Two rectifier modules turn with an alternator's rotor at 1,800 rpm and feed its field with 38 A. They need a carrier; we build 1,000 alternators a year.

The shaft's axis is the datum, and the shaft is 60 mm thick here. The carrier stands 27 mm in front of the exciter's rotor core, on spacers, held by four M6 bolts on a 100 mm circle at 45°.

Each module weighs 90 g and has a base of 86 × 26 mm. They lie at y +60 and -60, with two M4 screws each at x ±36. Both DC poles must stay insulated from the shaft.

Leads come through from the core behind: one field lead at x -46, y 17, one at y -17, and three phase leads each at x 73, y 12 and -12.

At assembly the exciter's stator, with a bore of 182 mm, is pushed over the carrier. Outside air flows past, and it may be damp.

The carrier has to hold the modules and carry off their heat, so it is made of aluminium 6061-T6. The modules' own bases insulate them from it. A carrier of GPO-3 glass-polyester laminate would insulate plain modules too.

But laminate fails on heat. Each module gives off about 38 × 1.1 = 42 W, and 10 mm of laminate under its base would pass only 0.3 × 0.086 × 0.026 / 0.01 = 0.07 W/K. The module's own surface of about 65 cm², at 60 W/m²K, would run 108 K above the air, and the diodes inside hotter still: past their usual limit of 150 °C in air of 40 °C. The aluminium carrier's surface of 0.044 m², at 40 W/m²K, sheds the 84 W of both modules at about 48 K above the air.

I ask the modules' designer for metal bases, insulated inside and tested at 2.5 kV, in modules of the same size and mass. From the diodes to the carrier, through heat-conducting paste, they may have at most 1 K/W. The diodes then reach about 40 + 48 + 42 × 1 = 130 °C, which is within their limit.

Its outside is 180 mm. That holds the corners of both modules and still passes through the stator's 182 mm bore. The bore of 66 leaves 3 mm round the shaft.

At speed each module pulls outward with 0.09 × 188.5² × 0.06 = 190 N, or 95 N per screw. The plate is 10 mm thick, which gives the M4 screws at least two diameters of thread, so nuts behind the plate aren't needed.

Four holes of 12 mm let the leads through. They leave at least 10 mm of material to the plate's edges. Each gets a flanged nylon bush, 12 mm outside and 10 mm inside, because the bare metal could chafe through the leads' insulation. The bush is glued in and is long enough to cover both edges of the hole.

It is a flat disc with holes, so it is milled from sheet and tapped in a jig. For 1,000 a year a mould isn't needed.

The part in build123d (millimetres):

```python
"""Diode carrier, of aluminium 6061-T6. Z runs along the shaft, away from the engine, and starts at the face of the engine's flywheel housing; the exciter's rotor core ends at z 685."""

import math
from dataclasses import dataclass
from build123d import *

SHAFT_Z, COUPLING_Y = 500, 1340
EXCITER = (640, 685)
DIODES_Z, CARRIER_D, CARRIER_BORE, CARRIER_T = 712, 180, 66, 10
X, Y, Z = Vector(1, 0, 0), Vector(0, 1, 0), Vector(0, 0, 1)
WAY = {"x": X, "y": Y, "z": Z}
CUT = Mode.SUBTRACT


def sin(degrees):
    return math.sin(math.radians(degrees))


def cos(degrees):
    return math.cos(math.radians(degrees))


def ring_of(d, count, start=0):
    return [(d / 2 * cos(start + 360 * k / count), d / 2 * sin(start + 360 * k / count)) for k in range(count)]


def spot(at, *point):
    """A point of the frame at, in the product's frame."""
    return (at * Pos(*point)).position


def heading(at, way):
    return spot(at, *way) - at.position


def facing(point, way):
    return Plane(origin=point, z_dir=way).location


def outline(points):
    """Sketch of a closed outline; a third number rounds that corner."""
    with BuildSketch() as sketch:
        Polygon(*[p[:2] for p in points], align=None)
        for p in points:
            if len(p) > 2 and p[2]:
                fillet(sketch.vertices().sort_by_distance((*p[:2], 0))[0], p[2])
    return sketch.sketch


def prism(axis, start, end, section, mode=Mode.ADD, at=(Location(),)):
    """Extrudes a section, or a pattern of it, along an axis. Its coordinates are y, z for x; x, z for y; x, y for z."""
    plane = {"x": Plane.YZ.offset(start), "y": Plane.XZ.offset(-start), "z": Plane.XY.offset(start)}[axis]
    sketch = outline(section) if isinstance(section, list) else section
    places = [place if isinstance(place, Location) else Pos(*place) for place in at]
    extrude([plane.location * place * face for place in places for face in sketch.faces()], amount=end - start, dir=WAY[axis], mode=mode)


def disc(d, bore=0):
    with BuildSketch() as sketch:
        Circle(d / 2)
        if bore:
            Circle(bore / 2, mode=CUT)
    return sketch.sketch


def boss(axis, start, end, d, at=((0, 0),), bore=0):
    prism(axis, start, end, disc(d, bore), at=at)


def holes(axis, start, end, d, at=((0, 0),)):
    prism(axis, start, end, disc(d), CUT, at)


def turns(count, start=0):
    return [Rot(0, 0, start + 360 * k / count) for k in range(count)]


def turned(profile, origin=(0, 0, 0), way=Z, mode=Mode.ADD):
    """Revolves a profile of (radius, length) about an axis."""
    revolve(facing(origin, way) * (Plane.XZ * outline(profile)), Axis(origin, way), mode=mode)


ENGINE_AT = Pos(0, COUPLING_Y, SHAFT_Z)
ALTERNATOR_AT = ENGINE_AT * Rot(90, 0, 0)  # Z along the shaft, away from the engine; Y up
DIODE_AT = [ALTERNATOR_AT * turn * Pos(0, 60, DIODES_Z + CARRIER_T) for turn in turns(2)]
CLEARANCE = {3: 3.4, 4: 4.5, 5: 5.5, 6: 6.6, 8: 9, 10: 11, 12: 13.5}
RIVET_PLAY = 0.3  # as cut; the powder coat takes half of it
CLINCH = {4: (5.4, 7.9, 2), 5: (6.4, 8.7, 2), 6: (8.7, 11, 4)}  # shank, body, height
WASHERS = {"Washer M10": (10.5, 20, 2), "Large washer M6": (6.4, 18, 1.6), "Large washer M5": (5.3, 15, 1.2)}  # bore, outside, thickness
STUD_WASHER, CARRIER_WASHER, CAM_WASHER = (t for _, _, t in WASHERS.values())


@dataclass
class Fix:
    """A pattern of like screws or rivets, given in the frame at: the points under their heads, the way the heads face,
    the thickness that they clamp, and the depth of the thread, or of the sheet that carries their clinch nuts."""
    screw: str
    at: Location
    points: list
    way: Vector
    grip: float
    into: float = 0
    nut: str = ""

    def __post_init__(self):
        self.d, self.length = map(int, self.screw.split()[-1].lstrip("M").split("x"))
        self.places = [self.at * facing(p, self.way) for p in self.points]
        self.out = heading(self.at, self.way)


def drill(at, *fixes):
    """The holes of these fastenings, in a piece that stands at at."""
    bores = []
    for fix in fixes:
        steps = [(fix.d + RIVET_PLAY if "Rivet" in fix.screw else CLEARANCE[fix.d], 0, fix.grip)]
        if fix.into:
            steps.append((CLINCH[fix.d][0] if fix.nut == "Clinch nut" else fix.d, fix.grip, fix.grip + fix.into))
        with BuildPart() as bore:
            turned([(0, 0), *[(d / 2, -z) for d, *span in steps for z in span], (0, -fix.grip - fix.into)])
        bores += [at.inverse() * place * bore.solid() for place in fix.places]
    add(bores, mode=CUT)


DIODE_SCREWS = [Fix("Bolt M4x12", at, [(x, 0, 4) for x in (-36, 36)], Z, 4, CARRIER_T) for at in DIODE_AT]
CARRIER_HEAD_Z = DIODES_Z + CARRIER_T + CARRIER_WASHER
CARRIER_BOLTS = Fix("Bolt M6x90", ALTERNATOR_AT, [(*p, CARRIER_HEAD_Z) for p in ring_of(100, 4, 45)], Z, CARRIER_HEAD_Z - EXCITER[0], nut="Nut")
FIELD_WAYS, PHASE_WAYS = [(-46, y) for y in (17, -17)], [(73, y) for y in (12, -12)]  # holes for the leads of the two diode modules
LEAD_WAY = 12  # takes an insulating bush with a bore of 10

with BuildPart() as p:
    boss("z", DIODES_Z, DIODES_Z + CARRIER_T, CARRIER_D, bore=CARRIER_BORE)
    holes("z", DIODES_Z, DIODES_Z + CARRIER_T, LEAD_WAY, FIELD_WAYS + PHASE_WAYS)
    drill(ALTERNATOR_AT, CARRIER_BOLTS, *DIODE_SCREWS)

result = p.part
```
